A filter drawer slides into a small aluminium air hood on our outdoor robot and needs something to lie on. The hood is 63 mm square inside and can be welded to. Heights count from the deck that it stands on.

The drawer is 56 mm wide and 64 long, with its underside at 30 mm. It comes in through a slot in one wall, ends flush with that wall's outside and stops 0.5 mm short of the wall opposite. Air passes through an area of 54 x 48 mm in the middle of the hood, with the 54 along the drawer. Below it there may be a fan, with its top at 25 mm and an open ring of about 1,980 mm². The drawer weighs under 100 g, but a hurried fitter may press on it with 50 N. Damp air passes all the time. Quantity: 300 a year.

With only 5 mm between fan and drawer, a flat plate is enough. I cut it from 1.5 mm 5052, the same metal as the hood, so that it welds in without a change of alloy and needs no screws in the air path.

It is 63 mm square with 1 mm corners and fills the hood, so air can't slip round the filter. Its top lies at 30 mm, which leaves 3.5 mm above the fan. The opening is 54 x 48 mm with 2 mm corners, the same as the drawer's own outlet; its 2,590 mm² is more than the fan's ring. On each side 4 mm of the drawer still rests on metal. The 50 N press goes straight into rims, 7.5 mm wide along the drawer's sides and 4.5 mm at its ends, that are held by the hood's walls.

CAD program (CadQuery, mm):

```python
"""Vent shelf."""

import cadquery as cq


VENT = (66, 58)
FILTER_MAT = (58, 52, 8)
DRAWER_Z = 30
DRAWER_WALL = 2
SHELL_T = 1.5


FLUE = [size - 2 * DRAWER_WALL for size in FILTER_MAT[:2]]


def make_vent_shelf():
    """Welded into the hood; the drawer lies on it."""
    inside = VENT[0] - 2 * SHELL_T
    face = cq.Workplane("XY", origin=(0, 0, DRAWER_Z))
    shelf = face.rect(inside, inside).extrude(-SHELL_T).edges("|Z").fillet(1)
    flue = face.rect(*FLUE).extrude(-SHELL_T).edges("|Z").fillet(2)
    return shelf.cut(flue)


result = make_vent_shelf()
```
